Users of a robot lead their own cables past its spring balancer and need something to pass them through and tie them to. The nearest fixing is the head of a bearing pin on the frame's outside, 76 mm across and 8 thick. Four M6 × 20 screws on a 60 mm circle hold it, at 45° to upright, and they may hold this part too. The cables pass 90 to 160 mm above the pin's centre, in a bunch up to 150 mm wide, and two clips with M8 screws are wanted below them. Reckon with a pull of 100 N square to the frame. Cable jackets must not be cut. 400 are needed yearly.

The pin's own screws can hold a flat plate, which saves new threads in the casting. At 3 mm thick the plate leaves 20 − 8 − 3 = 9 mm of screw in the iron, one and a half diameters. Mild steel is laser-cut, with no bend.

The window is 153 by 74 mm, from 88 to 162 mm above the pin, with 14 mm corners. Two 9 mm holes at 62 mm take the clips. A pull of 100 N at the top bar, 155 mm above the upper screws, bends the plate there. With about 114 mm of width left beside the holes, that is 15,500 / (114 × 3² / 6) = 91 MPa, well below the steel's 235. A laser leaves sharp edges, so the plate is tumbled before painting, which rounds the window where cables lie on it.

CAD program (OpenSCAD, mm):

```openscad
// Cable guide. On the head of the balancer's bearing pin, for the user's own cables.
// It is drawn in its place on the frame: z is up and -y points outward. The pin's centre is at x = -285, z = 660, and the outside of its head at y = -392.

$fn = 96;
eps = 0.1;

CLEARANCE = 6.6;  // for M6

SHEET = 3;
BALANCER_Y = -195;
TRUNNION = [-285, 660];
EAR_GAP = 155;
EAR = 34;
PIN_HEAD = 8;
PIN_CIRCLE = 60;
CABLE_GUIDE_HEAD = BALANCER_Y - (EAR_GAP + EAR + PIN_HEAD) - SHEET;

// Corners (u, v, radius), anticlockwise, about the pin's centre
corners = [[-45, -45, 8], [45, -45, 8], [60, 50, 12], [150, 60, 14], [150, 190, 10], [-80, 190, 10], [-80, 40, 12]];

function unit(v) = v / norm(v);
function spot(corner) = [corner[0], corner[1]];

// The outline of an anticlockwise polygon with rounded corners (u, v, radius).
function rounded(points) = [
    for (k = [0 : len(points) - 1])
        let (
            n = len(points),
            here = spot(points[k]),
            r = points[k][2],
            back = unit(spot(points[(k + n - 1) % n]) - here),
            on = unit(spot(points[(k + 1) % n]) - here),
            half = acos(back * on) / 2,
            centre = here + unit(back + on) * r / sin(half),
            from = here + back * r / tan(half) - centre,
            start = atan2(from[1], from[0]),
            sweep = sign(cross(on, back)) * (180 - 2 * half),
            steps = ceil($fn * abs(sweep) / 360)
        )
        for (i = [0 : steps])
            let (a = start + sweep * i / steps)
            centre + r * [cos(a), sin(a)]
];

module oblong(u0, u1, v0, v1, r) {
    polygon(rounded([[u0, v0, r], [u1, v0, r], [u1, v1, r], [u0, v1, r]]));
}

// Spots on a bolt circle, half a pitch off the first axis.
module ring(circle, count) {
    for (k = [0 : count - 1])
        rotate((k + 0.5) * 360 / count)
            translate([circle / 2, 0])
                children();
}

module windows() {
    oblong(-35, 118, 88, 162, 14);
    for (u = [-50, 0])
        translate([u, 62])
            circle(d = 9);
    ring(PIN_CIRCLE, 4)
        circle(d = CLEARANCE);
}

// A flat blank cut from sheet, with its windows and the clearance holes of its joint.
translate([TRUNNION[0], CABLE_GUIDE_HEAD + SHEET, TRUNNION[1]])
    rotate([90, 0, 0])
        difference() {
            linear_extrude(SHEET)
                polygon(rounded(corners));
            translate([0, 0, -eps])
                linear_extrude(SHEET + 2 * eps)
                    windows();
        }
```
